- First gear of a micro servo's drive, fixed on the motor's shaft
- Shaft: 0.8 mm across, ending 2.3 mm above the motor's face (the datum)
- Mating wheel: 32 teeth, module 0.15, 20° pressure angle, profile shift -0.3; its axis is 3.225 mm away, and its teeth lie 1.55 to 2.05 mm above the datum
- Load: 0.42 mN m at stall, up to 40,000 rpm, both ways
- Motor and pinion go in together through a 2.4 mm hole
- Our smallest gear hob is module 0.3
- Needed: 200,000 a year

The centre distance settles the tooth count: 2 x 3.225 / 0.15 = 43 teeth in all, less 32, leaves 11. A shift of +0.3 matches the wheel's and thickens the small pinion's roots. The tips are then 2.04 mm across and pass the 2.4 mm hole.

Module 0.15 is half of what our smallest hob cuts, so the pinion is moulded in steel powder and sintered. The tooth force is only 0.42 / 0.825 = 0.51 N, so the steel can stay soft, which also suits a press fit. The bore is reamed to 0.79 mm, 0.01 mm under the shaft, and chamfered at its mouth.

At 1.1 mm long, with its end flush with the shaft's, it covers the wheel's teeth with 0.35 mm to spare below and 0.25 mm above.

The model, in OpenSCAD:

```openscad
// Motor pinion. Its lower end, at z = 0, sits 1.2 mm above the motor's face.

$fn = 96;
eps = 0.01;

// First stage
module_size = 0.15;
pinion = 11;
shift = 0.3;
backlash = 0.015;

PRESSURE_ANGLE = 20;
DEDENDUM = 1.35;
BREAK = 0.05;
MOTOR_PINION_L = 1.1;
MOTOR_PINION_BORE = 0.79;

FLANK_STEPS = 24;
TIP_STEPS = 4;
ROOT_STEPS = 16;

function polar(r, angle) = r * [cos(angle), sin(angle)];

// A hole from z = 0 upward by depth, with a chamfer at its mouth.
module bore(d, depth, lead_in) {
    r = d / 2;
    translate([0, 0, -eps]) {
        cylinder(r = r, h = depth + 2 * eps);
        cylinder(r1 = r + lead_in + eps, r2 = r, h = lead_in + eps);
    }
}

// Involute teeth with round roots, the first on +X.
module teeth_outline(teeth) {
    pitch = 360 / teeth;
    pitch_r = module_size * teeth / 2;
    base_r = pitch_r * cos(PRESSURE_ANGLE);
    root_r = pitch_r - (DEDENDUM - shift) * module_size;
    tip_r = pitch_r + (1 + shift) * module_size;
    thickness = module_size * (PI / 2 + 2 * shift * tan(PRESSURE_ANGLE)) - backlash;
    start = root_r + 0.3 * module_size;

    // Angle from the middle of a tooth to its flank at radius r
    function flank(r) =
        let (roll = acos(min(base_r / r, 1)))
        (thickness / (2 * pitch_r) + tan(PRESSURE_ANGLE) - tan(roll)) * 180 / PI
            - PRESSURE_ANGLE + roll;
    function flank_r(i) = start + (tip_r - start) * i / FLANK_STEPS;

    // Round root, through the ends of two flanks and the root circle
    gap = pitch / 2 - flank(start);
    half_chord = start * sin(gap);
    rise = start * cos(gap) - root_r;
    round_r = (half_chord * half_chord + rise * rise) / (2 * rise);
    round_angle = atan2(half_chord, round_r - rise);
    tip_angle = flank(tip_r);

    polygon([
        for (k = [0 : teeth - 1]) each [
            for (i = [0 : FLANK_STEPS])
                polar(flank_r(i), k * pitch - flank(flank_r(i))),
            for (i = [1 : TIP_STEPS - 1])
                polar(tip_r, k * pitch + tip_angle * (2 * i / TIP_STEPS - 1)),
            for (i = [FLANK_STEPS : -1 : 0])
                polar(flank_r(i), k * pitch + flank(flank_r(i))),
            for (i = [1 : ROOT_STEPS - 1])
                let (middle = (k + 0.5) * pitch)
                polar(root_r + round_r, middle)
                    - polar(round_r, middle + round_angle * (1 - 2 * i / ROOT_STEPS))
        ]
    ]);
}

difference() {
    linear_extrude(MOTOR_PINION_L) teeth_outline(pinion);
    bore(MOTOR_PINION_BORE, MOTOR_PINION_L, BREAK);
}
```
